- This plate links a ring of detent balls to a gear in a torque limiter.
- Datum: the end that rests on a needle thrust bearing. Its 1 mm washer is 55 × 78 mm, and the needles run between 58.5 and 74.5 mm diameter.
- Bush, 55 × 60 × 20 mm: pressed in, with its middle near 11 mm, under the gear's teeth.
- Gear: 127 mm recess, seated at 14 mm and facing away from the bearing. Six M8 screws on a 110 mm circle enter by 9.5 mm. Its bore around the plate is 79.5 mm.
- Balls: sixteen, 9.525 mm, on a 90 mm circle, with their centres at 37.96 mm when seated. An equal set of seats faces them. The balls must lift 0.8 mm out of each.
- The balls must let go at 18 Nm under 2,030 N. The spring gains 509 N per mm of lift, yet the torque must not rise after the first movement.
- Thrust up to 5.4 kN. The shop can't mill hardened steel.
- 300 a year.

The seats settle most of this part. 18 Nm at 45 mm radius under 2,030 N needs a slope of 18 / (0.045 × 2,030) = 0.197, or 11.1°. The force grows by 40% over the full 1.6 mm lift, so the flanks are convex, with a 38 mm radius, and flatten faster than that. Each seat is 16.5 mm across, and its floor stays clear of the ball.

Rolling balls need a hard race. I turn the plate from 16MnCr5, mill the seats soft, case-harden it to 60 HRC, grind it, and finish the seats by spark-sinking.

The back stays soft for the six M8 threads. Their holes stop 15 mm into the 20 mm flange, short of the race.

At the bearing end, a 1.5 mm lip with a 56 mm bore stops the bush and backs the washer under the whole needle track; the 60 mm bush seat alone would leave its inner edge unsupported. The rim, 126.92 mm, centres the gear and carries one small notch.

CAD program (CadQuery, mm):

```python
"""Drive plate."""

from math import asin, cos, sin, sqrt
import cadquery as cq

IN = 25.4
SEAM, EDGE, LEAD_IN = 0.2, 0.5, 1  # chamfers: between the plates, on the rim's back edge, at the mouth of the bush's bore
CORNER_R = 0.5  # inside corners of the hardened plates
GEAR_SCREWS, GEAR_SCREW_CIRCLE, GEAR_SCREW_ANGLE = 6, 110, 30
GEAR_SCREW_D = 8
BALLS, BALL_D, BALL_CIRCLE = 16, 3 / 8 * IN, 90
BALL_SINK = 0.8  # into each plate
SEAT_FLANK_R = 38  # convex: it flattens faster than the spring gains force, so the torque peaks with the balls seated
SEAT_FLOOR_R = 3  # clear of the ball
SEAT_R = sqrt(BALL_SINK * (2 * SEAT_FLANK_R + BALL_D - BALL_SINK))
BODY_D = 127
DRIVE_L, DRIVE_FLANGE, DRIVE_SLEEVE_D, DRIVE_BORE = 34, 20, 78, 60
DRIVE_D = BODY_D - 0.08  # register in the gear
LIP_BORE, LIP_T = 56, 1.5  # it backs the thrust washer and stops the bush
GEAR_TAP_H, GEAR_CORE_D, GEAR_CORE_H = 11.5, 6.8, 15  # blind, in the soft back
NOTCH_W, NOTCH_L, NOTCH_DEPTH, NOTCH_ANGLE = 6, 6, 5, 56


def seat_arcs(profile):
    """A seat's flank, which leaves the race without an edge, and its floor: from the rim to the middle."""
    slope = asin(SEAT_R / (SEAT_FLANK_R + SEAT_FLOOR_R))

    def flank(angle):
        return SEAT_R - SEAT_FLANK_R * sin(angle), -SEAT_FLANK_R * (1 - cos(angle))

    depth = (SEAT_FLANK_R + SEAT_FLOOR_R) * (1 - cos(slope))
    return (
        profile.threePointArc(flank(slope / 2), flank(slope))
        .tangentArcPoint((0, -depth), relative=False)
    )


def ball_seat():
    """The hollow of one seat, under z = 0."""
    rim = cq.Workplane("XZ").moveTo(0, 0).lineTo(SEAT_R, 0)
    return seat_arcs(rim).close().revolve(360, (0, 0), (0, 1))


r, sleeve, bore, lip = DRIVE_D / 2, DRIVE_SLEEVE_D / 2, DRIVE_BORE / 2, LIP_BORE / 2
shoulder, seat = DRIVE_L - DRIVE_FLANGE, ball_seat().val()

plate = (
    cq.Workplane("XZ")
    .moveTo(lip, 0)
    .lineTo(sleeve, 0)
    .lineTo(sleeve, shoulder - CORNER_R)
    .tangentArcPoint((CORNER_R, CORNER_R))
    .lineTo(r - EDGE, shoulder)
    .lineTo(r, shoulder + EDGE)
    .lineTo(r, DRIVE_L - SEAM)
    .lineTo(r - SEAM, DRIVE_L)
    .lineTo(bore + LEAD_IN, DRIVE_L)
    .lineTo(bore, DRIVE_L - LEAD_IN)
    .lineTo(bore, LIP_T + CORNER_R)
    .tangentArcPoint((-CORNER_R, -CORNER_R))
    .lineTo(lip, LIP_T)
    .close()
    .revolve(360, (0, 0), (0, 1))
)

top = cq.Workplane("XY", origin=(0, 0, DRIVE_L))
back = cq.Workplane(cq.Plane((0, 0, shoulder), (1, 0, 0), (0, 0, -1)))

seats = top.polarArray(BALL_CIRCLE / 2, 0, 360, BALLS).eachpoint(lambda loc: seat.moved(loc), True)
plate = plate.cut(seats)

plate = (
    plate.copyWorkplane(back)
    .polarArray(GEAR_SCREW_CIRCLE / 2, GEAR_SCREW_ANGLE, 360, GEAR_SCREWS)
    .cboreHole(GEAR_CORE_D, GEAR_SCREW_D, GEAR_TAP_H, GEAR_CORE_H)
)

notch = (
    top.polarArray(BODY_D / 2, NOTCH_ANGLE, 360, 1)
    .slot2D(2 * NOTCH_DEPTH, NOTCH_W)
    .extrude(-NOTCH_L)
)
result = plate.cut(notch)
```
